Sixty thousand of these a year: the axle of a longboard truck, with a wheel on each end. All positions are from its middle.

An aluminium hanger, cast to shape, surrounds it out to 90 mm each way, though it stops supporting the steel at 89.4 mm. The axle must never turn or slide in it. From 90 mm outward come two 608 bearings (8 mm bore, 7 mm wide) with a 10 mm spacer between them, 24 mm in all, which riders slide on and off by hand. A thin 5/16-24 nylon lock nut, 6.35 mm high, holds them, and some riders add thin washers.

The worst load is a landing: 1,770 N on each wheel, centred at 102 mm. The axle must not stay bent. Expect rain and grit.

The landing bends the axle where the hanger lets go: 1,770 N × 12.6 mm / 49.1 mm³ = 454 MPa. Mild steel would yield, so it is 42CrMo4 wire, hardened after the knurl and threads are rolled.

The middle 160 mm is 8.2 mm across and knurled, and the hanger is cast round it. The metal fills the knurl and locks the axle against turning and sliding.

The journals are ground to 7.94 mm, which slides into an 8 mm bearing and is also the full size of a 5/16 in thread. So the journal runs straight into the thread with no neck to weaken it. The thread takes the last 12 mm and leaves 6 mm of the outer bearing's 7 mm on plain steel.

At 250 mm overall, 35 mm stands out at each end: 24 mm of bearings and spacer, 6.35 mm of nut and 4.65 mm over for washers. The ground ends are bare steel and need oil.

The part in CadQuery (millimetres):

```python
"""Axle."""

import cadquery as cq

INCH = 25.4
AXLE_D = 5 / 16 * INCH
AXLE_L = 250
TIP_CHAMFER = 0.7
AXLE_CORE_D, AXLE_CORE_L = 8.2, 160  # inside the casting; the rolled knurl is drawn plain

axle = (
    cq.Workplane("XY")
    .circle(AXLE_D / 2)
    .extrude(AXLE_L / 2, both=True)
    .faces("<Z or >Z")
    .chamfer(TIP_CHAMFER)
)
core = cq.Workplane("XY").circle(AXLE_CORE_D / 2).extrude(AXLE_CORE_L / 2, both=True)

result = axle.union(core)
```
